A crossbar carries a drone at its middle. There, four arms end at an octagon of short tubes, and this part joins them all, one above and one below.

From the bar's centre, y along the bar:
- arms: 25 mm square, centred 23.5 mm each side of the middle, starting at y 90; 4 mm rivets at y 104 and 125, at both ends;
- six 25 mm square tubes form an octagon 180 mm across its flats, with the two sides toward the arms left open; 4 mm rivets 18 mm each way from each tube's middle;
- four M4 rivet nuts, 5.9 mm in body, at 54.8 mm each way in x and y.

Straps and a plug must be reached through the middle. The bar's bending pulls or pushes each plate with up to 620 N. The part spins with the drone, so it must be light. 120 a year.

All joints lie in one plane, so a flat sheet ties them together. I use 1.5 mm 5052, cut by laser, which also puts all 20 rivet holes in exact relation and so sets the bar's geometry.

The outline follows the octagon's two straight sides, 180 mm apart, and tapers from their ends to 72 mm over the arms at y 146. That gives 21 mm of sheet beyond the outer rivets.

An octagonal opening, 130 mm across flats, leaves a band as wide as the 25 mm tubes along the straight sides, and a wider one over the slanted tubes, 37.5 mm at their middles. It keeps the middle open and saves mass. At their rivet holes the two straight bands see 620 / (2 × 20.8 × 1.5) = 10 MPa of direct pull. They also bend, since the pull goes round the opening. Taken as a plain ring, 0.18 × 620 × 78 = 8.7 N m on 155 mm³ adds 56 MPa, before the tubes help.

The rivet nut holes are 6.25 mm, which leaves room for powder. All corners are rounded to 6 mm. The edges are broken on the mill before coating.

The part in CadQuery (millimetres):

```python
"""Mount plate."""

import math
import cadquery as cq

COAT_ROOM = 0.15  # what powder takes of a cut-out
MITRE = 22.5
GUSSET_T = 1.5
GUSSET_R = 6
RIVET_HOLE = 4.2
SLANT = math.tan(math.radians(MITRE))
ARM = 25
ARM_X = 23.5
MOUNT_FLATS = 180
MOUNT_L = 292
MOUNT_ARM_RIVETS = (104, 125)
MOUNT_TUBE_RIVET = 18
RIVET_NUT_HOLE = 6.1
MOUNT_SIDES = (0, 1, 3, 4, 5, 7)  # the octagon is open toward the arms
POST_AT = (MOUNT_FLATS - ARM) / 2 / math.sqrt(2)  # in the middle of the four slanted tubes
POSTS = [(x * POST_AT, y * POST_AT) for y in (-1, 1) for x in (-1, 1)]
MOUNT_TUBES = [
    cq.Location((0, 0, 0), (0, 0, 1), 45 * k - 90) * cq.Location((0, (MOUNT_FLATS - ARM) / 2, 0))
    for k in MOUNT_SIDES
]
MOUNT_RIVETS = [
    *[(x, side * y, 0) for side in (-1, 1) for y in MOUNT_ARM_RIVETS for x in (-ARM_X, ARM_X)],
    *[(tube * cq.Location((x, 0, 0))).toTuple()[0] for tube in MOUNT_TUBES for x in (-MOUNT_TUBE_RIVET, MOUNT_TUBE_RIVET)],
]

half = [
    (ARM_X + ARM / 2, -MOUNT_L / 2),
    (MOUNT_FLATS / 2, -MOUNT_FLATS / 2 * SLANT),
    (MOUNT_FLATS / 2, MOUNT_FLATS / 2 * SLANT),
    (ARM_X + ARM / 2, MOUNT_L / 2),
]
inner_r = (MOUNT_FLATS / 2 - ARM) / math.cos(math.radians(MITRE))
inner_angles = [math.radians(MITRE + 45 * k) for k in range(8)]
opening = (
    cq.Workplane("XY")
    .polyline([(inner_r * math.cos(a), inner_r * math.sin(a)) for a in inner_angles])
    .close()
    .extrude(GUSSET_T)
)
rivet_holes = cq.Workplane("XY").pushPoints(MOUNT_RIVETS).circle(RIVET_HOLE / 2).extrude(GUSSET_T)
post_holes = cq.Workplane("XY").pushPoints(POSTS).circle((RIVET_NUT_HOLE + COAT_ROOM) / 2).extrude(GUSSET_T)

plate = (
    cq.Workplane("XY")
    .polyline([*half, *[(-x, -y) for x, y in half]])
    .close()
    .extrude(GUSSET_T)
    .cut(opening)
    .edges("|Z")
    .fillet(GUSSET_R)
    .cut(rivet_holes)
    .cut(post_holes)
)

result = plate
```
